- Front piece of a drive tray; it holds the handle lever, its lock and the light rod.
- Datum: x from the middle, y forward from the rear face, z from mid-height.
- Shell behind it: 32.8 x 10.5 mm; 2 x 5 screws at x -8.8 and 9.2, z 0.55.
- Cover's hinge pin: 1.5 mm, at y -2.45, z -3.4. The hook on it is 26 mm wide.
- Shell's front flange: 28 mm wide. The walls beside it end at y -1.65, but the one at x -16.4 has an eye round the hinge pin, up to y -0.25 and z -1.55, which ties the bezel against the lever's pull.
- Cover's sides: 0.8 mm thick, outer faces at x -15.7 and 15.7. They end at y -5.95, with their edges at z -1.75, and need a rest when the cover is pressed.
- Lever pin: 1.5 mm, at x -12.9, y 5.3. The knuckle is 6.2 mm high, the claw 4.6 mm long; the swing must end at 42°.
- The lever's catch nose ends at x 4.9, y 6.9 when shut, and must be held yet let go by hand.
- Lock: 2.5 mm stem at x -1.2, seated at y 3.9, turning 90° between stops.
- Light rod: 1.4 mm, at x 14.6, z 2.15.
- Rack: opening 33.1 x 10.8 mm, its +x side relieved 0.5 mm deep and 6 mm high; bracket face at y 6.6.
- The lever pulls outwards with 40 N. 20,000 a year.

So many seats and one flexing catch in a single piece call for moulding. PC-ABS V0 is tough enough for the catch and resists flame.

The front pocket is 8.1 mm high and narrows to 6.5 mm at the lever pin, which leaves the pin a bearing above and below. A ramp in the pocket meets the claw's back flat at 42°. A raised deck carries the lock, with two blocks that stop its quarter turn.

The catch is an arm that tapers from 1.1 to 0.9 mm thick, flexing over 6.1 mm. The lever's nose bends it by 0.5 mm: at most 1.5 x 1.1 x 0.5 / 6.1² = 2.2 % strain, so its life needs a test.

Two lugs at the rear hold the hinge pin on either side of the hook. Screw bosses are 4.2 mm wide, with coring round them. On the +x side, two ribs run in the rack's relief, and a stop 1.3 mm proud meets the bracket.

CAD program (FreeCAD, mm):

```python
"""Bezel, drawn from the brief's datum. But BEZEL_Y, REST_Y and HINGE_Y count from the shell's rear edge,
and the screws' z, TIE_Z, NOSE_Z, SIDE_Z and HINGE_Z from the shell's lower edge, 5.25 below mid-height."""

from math import cos, radians, sin, tan

import FreeCAD as App
import Part
from FreeCAD import Vector

W = 32.8
H = 10.5
WALL_L, SHELL_L = 100.8, 102.4
FLANGE_W = 28
TIE_Z = 3.7
FRONT_SCREW_AT = [(-8.8, 5.8), (9.2, 5.8)]  # x, z
COMB_T = 0.05
DRAFT, WALL, PLAY = 0.5, 1.2, 0.1
BEZEL_Y, BEZEL_L, BULB_L, EDGE_R = SHELL_L + COMB_T, 7.8, 8.6, 0.5
CHEEK_X, CHEEK_Y = FLANGE_W / 2 + PLAY, WALL_L + PLAY - BEZEL_Y
BEZEL_PLAN = [(-W / 2, CHEEK_Y), (-CHEEK_X, CHEEK_Y), (-CHEEK_X, 0), (CHEEK_X, 0), (CHEEK_X, CHEEK_Y), (W / 2, CHEEK_Y),
              (W / 2, BULB_L, 1.5), (14, BULB_L, 1.3), (12, 5.3, 2), (7.7, BEZEL_L, 2), (-W / 2, BEZEL_L, 4)]  # x, y, radius where rounded
RIB_PITCH, RIB_W, RIB_H, RIB_Y, STOP_H, STOP_Y = 4.4, 1.2, 0.5, 1.5, 1.3, 6.6
PIN_D, PIN_FIT, PIVOT_X, PIVOT_Y = 1.5, 0.015, -12.9, 5.3
POCKET_H, POCKET_X, HUB_H, HUB_X = H - 2 * WALL, 7.2, 6.5, PIVOT_X + 2.5  # pocket behind the lever, lower between the pin's bearings
DECK_Y, DECK_XS = 3.9, (-11.1, 4)  # raised floor that carries the lock
ARM_X, ARM_Y, ARM_T, ARM_H, BARB, HOLD_ANGLE, WINDOW_XS = 5, 1.1, 0.9, 5.2, 0.6, 63, (3.5, 5.15)  # flexing catch
BOSS_D, PILOT_D, BACK_Y = 4.2, 1.7, 4.8  # screw bosses and coring
REST_Y, REST_T = 95, 1.8  # rests for the cover's sides
LEVER_OPEN = 42
KNUCKLE_R = 2
CLAW_L = 4.6
CLAW_T = 0.9
KEY_U = 11.7
KEEL_ZS = (-3.9, -2.7)
CATCH_V = 1.6
NOSE_V = -0.9
SHOULDER_V = 0.3
CLAW_BACK = [(-CLAW_L, -CLAW_T), (-KNUCKLE_R, -KNUCKLE_R)]
LEVER = App.Placement(Vector(PIVOT_X, PIVOT_Y, 0), App.Rotation(Vector(0, 0, 1), LEVER_OPEN))
CLAW_TIP, CLAW_ROOT = (LEVER.multVec(Vector(x, y, 0)) for x, y in CLAW_BACK)  # in the bezel, open
FLOOR_Y, HOLD_RISE = CLAW_TIP.y - PLAY, BARB / tan(radians(HOLD_ANGLE))
CREST_Y = PIVOT_Y + CATCH_V + HOLD_RISE
LOCK_X = PIVOT_X + KEY_U
LOCK_D = 5
STEM_D = 2.5
BOLT_R = 3.7
BOLT_W = 2
BOLT_Y = PIVOT_Y + SHOULDER_V + 2 * PLAY
PIPE_D = 1.4
PIPE_X = 14.6
NOSE_Z = 7.4
COVER_W = 31.4
SIDE_Z = 3.5
HOOK_WIDTH = 26
OVERTRAVEL = 0.3
HINGE_Y, HINGE_Z = 100, 1.85  # the cover pin


def span(x0, x1, z0, z1, y0, y1, taper=0):
    """A block from y0 to y1. Its four sides lean in towards y1 by the taper."""
    x0, x1 = sorted((x0, x1))
    z0, z1 = sorted((z0, z1))
    lean = abs(y1 - y0) * tan(radians(taper))
    a, b = (0, lean) if y0 < y1 else (lean, 0)
    return Part.makeWedge(x0 + a, min(y0, y1), z0 + a, z0 + b, x0 + b,
                          x1 - a, max(y0, y1), z1 - a, z1 - b, x1 - b)


def stud(x, z, radius, y0, y1, taper):
    """A round block from y0 forward to y1. It narrows by the taper, or widens if that is negative."""
    length = y1 - y0
    return Part.makeCone(radius, radius - length * tan(radians(taper)), length, Vector(x, y0, z), Vector(0, 1, 0))


def bore(x, z, diameter, y, depth):
    return Part.makeCylinder(diameter / 2, depth, Vector(x, y, z), Vector(0, 1, 0))


def prism(points, z, height):
    corners = [Vector(x, y, z) for x, y in points]
    return Part.Face(Part.makePolygon(corners + corners[:1])).extrude(Vector(0, 0, height))


def nearest_edge(shape, point):
    return min(shape.Edges, key=lambda edge: edge.CenterOfMass.distanceToPoint(point))


def outline(y, inset=0):
    """The bezel's rounded section at y."""
    a, b, r = W / 2 - EDGE_R, H / 2 - EDGE_R, EDGE_R - inset
    arcs = []
    for start, x, z in ((0, a, b), (90, -a, b), (180, -a, -b), (270, a, -b)):
        angles = [radians(start + turn) for turn in (0, 45, 90)]
        arcs.append(Part.Arc(*[Vector(x + r * cos(t), y, z + r * sin(t)) for t in angles]))
    edges = []
    for arc, following in zip(arcs, arcs[1:] + arcs[:1]):
        edges += [arc.toShape(), Part.LineSegment(arc.EndPoint, following.StartPoint).toShape()]
    return Part.Wire(edges)


def catch_window():
    """Room behind the catch's barb. Three sides shut off at 3 degrees; the fourth is the arm's face."""
    lean = CREST_Y * tan(radians(3))
    half = ARM_H / 2 + PLAY + lean
    return Part.makeWedge(WINDOW_XS[0], 0, -half, lean - half, WINDOW_XS[0] + lean,
                          WINDOW_XS[1], CREST_Y, half, half - lean, ARM_X)


hinge, rest = (HINGE_Y - BEZEL_Y, HINGE_Z - H / 2), SIDE_Z + OVERTRAVEL - PLAY
screws, sunk = [(x, z - H / 2) for x, z in FRONT_SCREW_AT], (POCKET_H + WALL) / 2

front = BULB_L + 1
bezel = Part.makeLoft([outline(0), outline(front, front * tan(radians(DRAFT)))], True, True)
bezel = bezel.fuse(Part.Face(outline(0)).extrude(Vector(0, CHEEK_Y, 0)))
plan = prism([c[:2] for c in BEZEL_PLAN], -H, 2 * H)
for x, y, radius in (c for c in BEZEL_PLAN if len(c) == 3):
    plan = plan.makeFillet(radius, [nearest_edge(plan, Vector(x, y, 0))])
bezel = bezel.common(plan)

# Two guide ribs, and the stop that meets the rack's bracket
side = W / 2 - EDGE_R
for z in (-RIB_PITCH / 2, RIB_PITCH / 2):
    bezel = bezel.fuse(prism(
        [(side, RIB_Y - 0.6), (W / 2 + RIB_H, RIB_Y + 0.6), (W / 2 + RIB_H, STOP_Y), (side, STOP_Y)],
        z - RIB_W / 2, RIB_W))
half = (RIB_PITCH + RIB_W) / 2
stop = span(W / 2 - STOP_H, W / 2 + STOP_H, -half, half, STOP_Y, BEZEL_L)
stop = stop.makeFillet(EDGE_R, [e for e in stop.Edges if abs(e.tangentAt(e.FirstParameter).y) > 0.9])
bezel = bezel.fuse(stop)

# Lugs of the cover pin, rests for the cover's sides and room for the shell's eye
lug_w = (COVER_W - HOOK_WIDTH) / 2 - 2 * PLAY
for x in (-COVER_W / 2, HOOK_WIDTH / 2 + 2 * PLAY):
    y, z = hinge
    low, high = Vector(x, y, z - HINGE_Z), Vector(x, y, z + HINGE_Z)
    nose = Part.Arc(low, Vector(x, y - HINGE_Z, z), high).toShape()
    sides = Part.makePolygon([high, Vector(x, 0, z + HINGE_Z), Vector(x, 0, z - HINGE_Z), low])
    lug = Part.Face(Part.Wire([nose] + sides.Edges)).extrude(Vector(lug_w, 0, 0))
    pin = Part.makeCylinder((PIN_D - PIN_FIT) / 2, lug_w + 2, Vector(x - 1, y, z), Vector(1, 0, 0))
    bezel = bezel.fuse(lug.cut(pin))
for low, reach in ((rest, BEZEL_Y - REST_Y), (HINGE_Z + PIN_D / 2 + PLAY, PIN_D - hinge[0])):
    for side in (-1, 1):
        bezel = bezel.fuse(
            span(side * CHEEK_X, side * COVER_W / 2, low - H / 2, rest + REST_T - H / 2, 0, -reach, 2 * DRAFT))
bezel = bezel.cut(span(-W, -COVER_W / 2, -H, TIE_Z + 3 * PLAY - H / 2, 0, CHEEK_Y))

# Front pocket with the ramp that stops the claw, the lock's deck, its quarter-turn stops and the lever's seat
bezel = bezel.cut(span(-W, 0, -HUB_H / 2, HUB_H / 2, BEZEL_L, FLOOR_Y, DRAFT))
bezel = bezel.cut(span(HUB_X, POCKET_X, -POCKET_H / 2, POCKET_H / 2, BEZEL_L, FLOOR_Y, DRAFT))
foot, head = (CLAW_TIP + (CLAW_ROOT - CLAW_TIP) * share for share in (-0.2, 0.4))
bezel = bezel.fuse(prism([(foot.x, foot.y), (head.x, head.y), (head.x + WALL, foot.y)], -sunk, 2 * sunk))
bezel = bezel.fuse(span(*DECK_XS, -sunk, sunk, FLOOR_Y, DECK_Y, DRAFT))
stop_rise = BOLT_Y - 3 * PLAY - DECK_Y
lock_room = stud(LOCK_X, 0, LOCK_D / 2 + 2 * PLAY, DECK_Y, DECK_Y + stop_rise, -DRAFT)
for corners in (
    (LOCK_X - LOCK_D, LOCK_X - BOLT_W, KEEL_ZS[1] + 2 * PLAY, -BOLT_W / 2),
    (LOCK_X + BOLT_W / 2, LOCK_X + LOCK_D / 2 + PLAY, BOLT_W, sunk),
):
    bezel = bezel.fuse(span(*corners, DECK_Y, DECK_Y + stop_rise, DRAFT).cut(lock_room))
bezel = bezel.fuse(span(LOCK_X + BOLT_R, DECK_XS[1] - PLAY, -BOLT_W, BOLT_W, DECK_Y, PIVOT_Y + NOSE_V))
bezel = bezel.fuse(stud(*screws[0], BOSS_D / 2 - 2 * PLAY, DECK_Y, BACK_Y, DRAFT))

# The catch, the well that lengthens it and the window behind its barb
bezel = bezel.cut(
    span(DECK_XS[1], POCKET_X - PLAY, PLAY - POCKET_H / 2, POCKET_H / 2 - PLAY, FLOOR_Y, ARM_Y))
bezel = bezel.fuse(
    span(ARM_X - BARB, ARM_X + ARM_T + 3 * PLAY, -ARM_H / 2 - 3 * PLAY, ARM_H / 2 + 3 * PLAY, ARM_Y, CREST_Y, 2.5))
bezel = bezel.removeSplitter()
bezel = bezel.makeFillet(0.4, [nearest_edge(bezel, Vector(ARM_X + ARM_T + 3 * PLAY, ARM_Y, 0))])
bezel = bezel.cut(catch_window())
bezel = bezel.fuse(prism(
    [(ARM_X + PLAY, CREST_Y - HOLD_RISE), (ARM_X + ARM_T, CREST_Y - HOLD_RISE), (ARM_X + ARM_T, BEZEL_L), (ARM_X, BEZEL_L),
     (ARM_X - BARB, CREST_Y + PLAY), (ARM_X - BARB, CREST_Y), (ARM_X, CREST_Y - HOLD_RISE)],
    -ARM_H / 2, ARM_H))

# Coring from the rear, round the screw bosses
boss = stud(*screws[0], BOSS_D / 2, 0, DECK_Y - WALL, -DRAFT)
core = span(DECK_XS[0] + WALL, WINDOW_XS[0] - 1, -POCKET_H / 2, POCKET_H / 2, 0, DECK_Y - WALL, DRAFT)
bezel = bezel.cut(core.cut(boss))

boss = stud(*screws[1], BOSS_D / 2, CHEEK_Y, BACK_Y, -DRAFT)
core = span(POCKET_X + WALL, HOOK_WIDTH / 2, -POCKET_H / 2, POCKET_H / 2, CHEEK_Y, BACK_Y, DRAFT)
for x, z in ((CHEEK_X - PLAY, hinge[1] + HINGE_Z + PLAY), (W / 2 - WALL, rest + REST_T + PLAY - H / 2)):
    core = core.fuse(span(POCKET_X + WALL, x, z, POCKET_H / 2, CHEEK_Y, BACK_Y, DRAFT))
bezel = bezel.cut(core.removeSplitter().cut(boss))

for x, z in screws:
    bezel = bezel.cut(bore(x, z, PILOT_D, 0, BACK_Y + 2 * PLAY))
bezel = bezel.cut(bore(LOCK_X, 0, STEM_D + 2 * PLAY, 0, DECK_Y))
bezel = bezel.cut(bore(PIPE_X, NOSE_Z - H / 2, PIPE_D + 2 * PLAY, CHEEK_Y, W))
pivot, down = Vector(PIVOT_X, PIVOT_Y, H / 2), Vector(0, 0, -1)
sink_r = (PIN_D + 4 * PLAY) / 2
bezel = bezel.cut(Part.makeCylinder((PIN_D - PIN_FIT) / 2, H, pivot, down))
bezel = bezel.cut(Part.makeCone(sink_r, 0, sink_r, pivot, down))

result = bezel.removeSplitter()
Part.show(result)
```
